This is the floor of the four-bay middle section of a ring-shaped tray store. Polar datum: store centre, 0° on the section's middle line.

- Bays at ±10° and ±30°. Each has two upright rails welded on, 62 to 67 mm either side of its centreline.
- Uprights, 40 mm radial by 20 mm, at radius 695 on 0°, ±20° and ±40°; brace feet, 42 by 20 mm, at radius 1,015 on the same lines.
- Floor links below, on the ±45° lines: M6 bolts 840 and 920 mm out, offset 82 and 95 mm towards this part.
- A sensor per bay, M12 x 1, at radius 1,020. Its lead leaves above the floor towards the centre and must get underneath.
- A connection box below: two M4 screws at 652 mm along the middle line, 55 mm either side.

Load is 32 trays of 30 N. Feet are welded below. Wiped daily; six a year.

Everything stands on or hangs from one plane, so I make it a flat ring segment of 5 mm 304 stainless, laser cut, then drilled and tapped. The 960 N of trays goes into the welded rails, which stiffen the plate along each bay. Five millimetres also gives the M12 x 1 sensors five turns of thread.

The segment runs from radius 635 to 1,058. That leaves 40 mm inside the uprights, where the connection box's M4 threads go, and about 22 mm outside the brace feet for welding. Each end lies 14 mm beyond its ±40° line, so the last upright, 10 mm to each side, stands fully on the plate with 4 mm left for the weld.

Each bay has a window 220 x 60 mm centred at radius 860. The sensor's lead drops through its outer end, and the window stays clear of the rails. Four 6.6 mm holes take the link bolts.

CAD program (build123d, mm):

```python
"""Middle sector."""

import math
from build123d import *

BAY_STEP = 20
SECTIONS = ((-80, 3, 2), (0, 4, 1), (80, 3, 2))  # middle angle, bays, tiers
UPRIGHT_R = 695
UPRIGHT = (40, 20)
TIER_Z, SECTOR_T, SECTOR_R, SECTOR_END = (185, 805), 5, (635, 1058), 14
BRACE, END_BRACE = (1015, 17), (950, 13.5)  # radius of the foot, lean
SHEET = 2
BAY_W = 180
GUIDE_FLANK = 66
WRIST_NOTCH = [(610, 108), (664, 66)]  # in the upper tier, on the way to the lower bays
BAY_WINDOW, SENSOR_R = (860, 220, 60), 1020
SPLICE_SCREWS = [(840, 82), (920, 95)]  # between the bays
HUB_R = 652
HUB_SCREWS = [(0, -55), (0, 55)]
DROP_R = 735
DROP_HOLE = 14
METRIC = {2.5: (0.45, 2.9, 4.5, 2), 3: (0.5, 3.4, 5.5, 2.5), 4: (0.7, 4.5, 7, 3), 5: (0.8, 5.5, 8.5, 4), 6: (1, 6.6, 10, 5),
          8: (1.25, 9, 13, 6), 10: (1.5, 11, 16, 8), 12: (1, 13, 18, 10), 16: (2, 17.5, 24, 14)}
DOWN = (Align.CENTER, Align.CENTER, Align.MAX)
Z = Vector(0, 0, 1)


def sin(a):
    return math.sin(math.radians(a))


def cos(a):
    return math.cos(math.radians(a))


def tan(a):
    return math.tan(math.radians(a))


def turn(point, a):
    return point[0] * cos(a) - point[1] * sin(a), point[0] * sin(a) + point[1] * cos(a)


def above(z):
    return Plane.XY.offset(z)


def bore(face, d, depth, at=((0, 0),), lead=0):
    """Holes into a face, with a lead-in chamfer if asked."""
    with Locations(face), Locations(*at):
        Cylinder(d / 2, depth, align=DOWN, mode=Mode.SUBTRACT)
        if lead:
            Cone(d / 2, d / 2 + lead, lead, align=DOWN, mode=Mode.SUBTRACT)


def clear(face, m, depth, at):
    bore(face, METRIC[m][1], depth, at)


def tap(face, m, depth, at, blind=True):
    bore(face, m, depth, at)
    if blind:
        bore(face, m - METRIC[m][0], depth + 3 * METRIC[m][0], at)


def outline(points, radius=0):
    with BuildSketch(mode=Mode.PRIVATE) as shape:
        Polygon(*points, align=None)
        if radius:
            fillet(shape.vertices(), radius)
    return shape.sketch


def oblong(w, h, radius=0, at=(0, 0)):
    return outline([(at[0] + i * w / 2, at[1] + j * h / 2) for i, j in ((-1, -1), (1, -1), (1, 1), (-1, 1))], radius)


UPRIGHT_IN = UPRIGHT_R - UPRIGHT[0] / 2


def wedge(r):
    """Half the width between two bays, r from the middle of the store."""
    return r * tan(BAY_STEP / 2) - BAY_W / 2 / cos(BAY_STEP / 2)


def stations(bays):
    return [(k - bays / 2) * BAY_STEP for k in range(bays + 1)]


def brace_at(z):
    """The brace's outer edge at that height."""
    return BRACE[0] + UPRIGHT[0] / 2 / cos(BRACE[1]) - (z - TIER_Z[0]) * tan(BRACE[1])


def arc_strip(radii, half, margin):
    ends = [turn((math.sqrt(r * r - margin * margin), margin), half) for r in radii]
    with BuildSketch(mode=Mode.PRIVATE) as shape:
        with BuildLine():
            for r, (x, y) in zip(radii, ends):
                ThreePointArc((x, -y), (r, 0), (x, y))
            for s in (1, -1):
                Line(*[(x, s * y) for x, y in ends])
        make_face()
    return shape.sketch


bays = 4
upper = False

half, middles = bays * BAY_STEP / 2, stations(bays - 1)
with BuildPart() as tier:
    extrude(arc_strip(SECTOR_R, half, 9 if upper else SECTOR_END), SECTOR_T, dir=Z)
    for a in middles:
        extrude(Rot(0, 0, a) * oblong(*BAY_WINDOW[1:], 20, (BAY_WINDOW[0], 0)), SECTOR_T, dir=Z, mode=Mode.SUBTRACT)
    tap(above(SECTOR_T), 12, SECTOR_T, [turn((SENSOR_R, 0), a) for a in middles], blind=False)  # M12 x 1
    if bays == SECTIONS[0][1]:  # the corner at the store's open end is cropped
        r0, r1 = END_BRACE[0] + 25, SECTOR_R[1] + 5
        extrude(Rot(0, 0, -half) * outline([(r0, -30), (r1, -30), (r1, 70), (r0, 15)]), SECTOR_T, dir=Z, mode=Mode.SUBTRACT)
    if upper:  # notches for the wrist; slots for guide, upright and brace
        for a in middles:
            extrude(Rot(0, 0, a) * outline([(x, -y) for x, y in WRIST_NOTCH] + WRIST_NOTCH[::-1], 5), SECTOR_T, dir=Z, mode=Mode.SUBTRACT)
        r0, r1 = UPRIGHT_IN - SHEET - 0.1, UPRIGHT_IN + GUIDE_FLANK + 4
        edge = [(r0, wedge(r0) + 0.1), (r1, wedge(r1) + 0.1), (r1, UPRIGHT[1] / 2 + 0.1), (brace_at(TIER_Z[1]) + 4, UPRIGHT[1] / 2 + 0.1)]
        for a in stations(bays):
            extrude(Rot(0, 0, a) * outline([(x, -y) for x, y in edge] + edge[::-1]), SECTOR_T, dir=Z, mode=Mode.SUBTRACT)
    else:
        clear(above(SECTOR_T), 6, SECTOR_T, [turn((x, -s * y), s * (half + 5)) for x, y in SPLICE_SCREWS for s in (1, -1)[:bays - 2]])
        tap(above(SECTOR_T), 4, SECTOR_T, [(HUB_R, y) for _, y in HUB_SCREWS], blind=False)
        if bays == SECTIONS[0][1]:
            bore(above(SECTOR_T), DROP_HOLE, SECTOR_T, [turn((DROP_R, 0), a) for a in stations(bays)[1:]])  # sensor cables

result = tier.part
```
